Three of these run between sun and ring in an 8:1 reducer for a robot joint, so we need 4,500 a year.

Datum is the planet's own axis, 17.1 mm from the sun's:
- sun: 12 teeth, module 0.7, 20°, profile shift 0.45;
- ring: 84 teeth, shift 0.46, 14 mm wide;
- the next planet's axis is 29.6 mm away;
- inside runs a K8x11x13 needle cage, with its needles directly on the gear;
- 15.2 mm is free between the two thrust washers, which are 15 mm across.

Each mesh puts 0.54 kN on a tooth continuously and 1.66 kN at peak. Sun and ring load opposite flanks, so every tooth bends both ways in each turn. It turns at up to 490 rpm on its pin, in grease. Our shop has no tooth grinder.

To mesh with both, the planet needs (84 - 12) / 2 = 36 teeth. Sun and ring already carry the shift for the 17.1 mm centres, so this gear has none. Its tips are 26.6 mm across and pass the next planet's with 3 mm between them.

The blank is turned from 16MnCr5 and hobbed, then carburised: a hard skin for flanks and needles over a tough core for the reversed bending. The teeth are not ground afterwards. They are cut 0.015 mm thin to allow for growth in the quench.

The bore is ground to 11 mm as the needles' outer race while the gear is held by its pitch circle, so bore and teeth stay concentric. The wall from bore to tooth root is 6.2 mm. A width of 15 mm covers the ring's teeth and leaves 0.2 mm of end float.

The model, in build123d:

```python
"""Planet gear."""

import math
from build123d import *

EDGE = 0.3
MODULE, PRESSURE_ANGLE, ROOT_ROUND = 0.7, 20, 0.25
THINNING = 0.015
PLANET_TEETH = 36
PLANET_SHIFT = 0
PLANET_W, PLANET_BORE = 15, 11


def polar(r, angle):
    return r * math.cos(math.radians(angle)), r * math.sin(math.radians(angle))


def broken(corners):
    """(diameter, z) points from (diameter, z[, chamfer]) corners."""
    points = []
    for k, (d, z, *size) in enumerate(corners):
        if not size:
            points.append((d, z))
        for d2, z2, *_ in (corners[k - 1], corners[(k + 1) % len(corners)]) if size else ():
            share = size[0] / math.hypot((d2 - d) / 2, z2 - z)
            points.append((d + (d2 - d) * share, z + (z2 - z) * share))
    return points


def section(corners):
    """Half section of a turned piece."""
    with BuildSketch(Plane.XZ) as half:
        with BuildLine():
            Polyline([(d / 2, z) for d, z in broken(corners)], close=True)
        make_face()
    return half.sketch


def tip_d(teeth, shift):
    return MODULE * (teeth + 2 + 2 * shift)


def root_d(teeth, shift):
    return MODULE * (teeth - 2.5 + 2 * shift)


def gear_outline(teeth, shift, thinning, inner_d, outer_d, root_round=ROOT_ROUND):
    """Involute teeth between two diameters, the first on +x."""
    alpha = math.radians(PRESSURE_ANGLE)
    base_r = MODULE * teeth / 2 * math.cos(alpha)
    at_base = (math.pi / 2 + 2 * shift * math.tan(alpha) - thinning / MODULE) / teeth + math.tan(alpha) - alpha
    foot_r = max(base_r, inner_d / 2 + root_round)
    first, last = (math.sqrt((r / base_r) ** 2 - 1) for r in (foot_r, outer_d / 2))
    rolls = [first + (last - first) * k / 4 for k in range(5)]
    flank = [(base_r * math.hypot(1, t), math.degrees(at_base - t + math.atan(t))) for t in rolls]
    step = 360 / teeth
    rise, fall = [polar(r, -half) for r, half in flank], [polar(r, half) for r, half in reversed(flank)]
    with BuildLine() as tooth:
        Spline(rise)
        ThreePointArc(rise[-1], (outer_d / 2, 0), fall[0])
        Spline(fall)
        ThreePointArc(fall[-1], polar(inner_d / 2, step / 2), polar(foot_r, step - flank[0][1]))
    with BuildSketch() as outline:
        make_face([edge.rotate(Axis.Z, k * step) for k in range(teeth) for edge in tooth.edges()])
    return outline.sketch


def tooth_gaps(teeth, shift):
    """What the hob takes from a blank."""
    with BuildSketch() as gaps:
        Circle(tip_d(teeth, shift) / 2 + MODULE)
        add(gear_outline(teeth, shift, THINNING, root_d(teeth, shift), tip_d(teeth, shift) + MODULE / 4), mode=Mode.SUBTRACT)
    return gaps.sketch


PLANET_TIP_D = tip_d(PLANET_TEETH, PLANET_SHIFT)

with BuildPart() as planet:
    revolve(section([(PLANET_BORE, 0, EDGE), (PLANET_TIP_D, 0, EDGE), (PLANET_TIP_D, PLANET_W, EDGE), (PLANET_BORE, PLANET_W, EDGE)]), Axis.Z)
    extrude(tooth_gaps(PLANET_TEETH, PLANET_SHIFT), PLANET_W, dir=(0, 0, 1), mode=Mode.SUBTRACT)

result = planet.part
```
